Design the part that carries the magnets of an eight-pole motor and returns their flux.

- It sits on a shaft ground to 38.04 mm, over 133.35 mm of length, between two end rings.
- Magnets: three rows of eight at 45°. Each is 22 mm wide and 44.35 mm long, with a flat back, 5 mm thick in the middle and 1.5 mm at the edges. Their crowns must lie at radius 35.2.
- Neighbouring poles repel or attract strongly while the glue sets, and must keep their pitch.
- Field at the magnets' faces: about 0.9 T.
- Torque: 54 N m peak, reversing; speed 4,000 rpm.
- 500 a year.

Flux runs through this part, so it must be magnetic steel; S355 is cheap and good enough where the field hardly changes. I turn it from tube, mill the seats and grind the bore.

Crowns at 35.2 mm and magnets 5 mm thick put the flat seats 60.4 mm apart. That leaves 11.2 mm of wall over the bore. A pole carries about 0.9 × 22 × 133 = 2.6 mWb, and half of it through that wall makes 0.9 T, far from saturation.

The outside is 66 mm, so ribs stand about 0.9 mm above the seats' edges. That is enough to locate a magnet, and lower than its 1.5 mm edge. Seats 22.1 mm wide give 0.1 mm of play and run the whole length, so one milling pass serves all three rows.

The 38 mm bore shrinks on with 0.04 mm. That grips with over 2,000 N m, so there is no keyway to upset balance.

The part in CadQuery (millimetres):

```python
"""Rotor sleeve. Eight flat seats; the ribs between them set the poles' pitch and keep the magnets apart."""

import cadquery as cq

LEAD_IN = 0.5
STATOR_BORE = 72
STACKS, STACK_L = 3, 44.45
CORE_L = STACKS * STACK_L
POLES = 8
ROTOR_SEAT, MAGNET_T, AIR_GAP = 38, 5, 0.8
ROTOR_D = STATOR_BORE - 2 * AIR_GAP
SLEEVE_D, SLEEVE_FLATS = 66, ROTOR_D - 2 * MAGNET_T  # over the ribs, and across the magnets' seats
MAGNET_W = 22
MAGNET_GAP = 0.1
MAGNET_SEAT_W = MAGNET_W + MAGNET_GAP

sleeve = (
    cq.Workplane("XY")
    .cylinder(CORE_L, SLEEVE_D / 2)
    .faces(">Z")
    .workplane()
    .hole(ROTOR_SEAT)
    .edges("%CIRCLE")
    .chamfer(LEAD_IN)
    .faces(">Z")
    .workplane()
    .polarArray((SLEEVE_FLATS + MAGNET_T) / 2, 0, 360, POLES)
    .rect(MAGNET_T, MAGNET_SEAT_W)
    .cutBlind(-CORE_L)
)

result = sleeve
```
